The inner panel of a hollow table leg is fitted last, by the customer, and must come off again to reach the leg bolts. Something in each of the two corners behind it has to hold it. That is this part, which is never seen.

Measure up from the leg's bottom, and sideways from the inner face of the leg's side. A foot block fills the first 18 mm. The panel is 12 mm thick, with 3.5 mm holes at heights of 40 and 300 mm, 11 mm in from the side. At 576 mm up hang the leg bolts; the nearest is 25 mm from the side and 22 mm behind the panel, with a 24 mm washer. Keep 150 mm free below it for the bolt and its key.

The part carries only the panel. Four per table, 20,000 a year.

Holding two small screws in a hidden corner calls for the cheapest wood that grips them: planed pine, 22 x 22 mm, sawn to length and drilled, then glued to the leg's side.

The 22 mm width puts the panel's holes, 11 mm in, on the post's centre line.

It stands on the foot block and is 340 mm long, so it ends 358 mm up. That is 58 mm past the upper screw, enough to keep the end from splitting, and it leaves 218 mm below the bolts' seats. A full-height post would stand in the way, because the nearest bolt's washer overlaps its corner.

A 3 x 25 mm screw through the 12 mm panel goes 13 mm into the wood. The two pilot holes are 2 mm across and 14 mm deep, so they stay blind.

CAD program (OpenSCAD, mm):

```openscad
// Leg post, lying on its back: y is the height above the leg's bottom, x = 0 is the post's centre line, 11 mm from the leg's side, and the top face meets the panel.

$fn = 96;

BATTEN_T = 22;
PANEL_T = 12;
FACE_SCREWS = [40, 300];
FOOT_BLOCK_T = 18;
POST_L = 340;
FACE_SCREW = [3, 25, 3.5, 2];
eps = 0.01;

function pilot_depth(screw, through) = screw[1] - through + 1;

module pilot_hole(screw, through) {
    depth = pilot_depth(screw, through);
    translate([0, 0, -depth])
        cylinder(d = screw[3], h = depth + eps);
}

difference() {
    translate([-BATTEN_T / 2, FOOT_BLOCK_T, 0])
        cube([BATTEN_T, POST_L, BATTEN_T]);

    for (y = FACE_SCREWS)
        translate([0, y, BATTEN_T])
            pilot_hole(FACE_SCREW, PANEL_T);
}
```
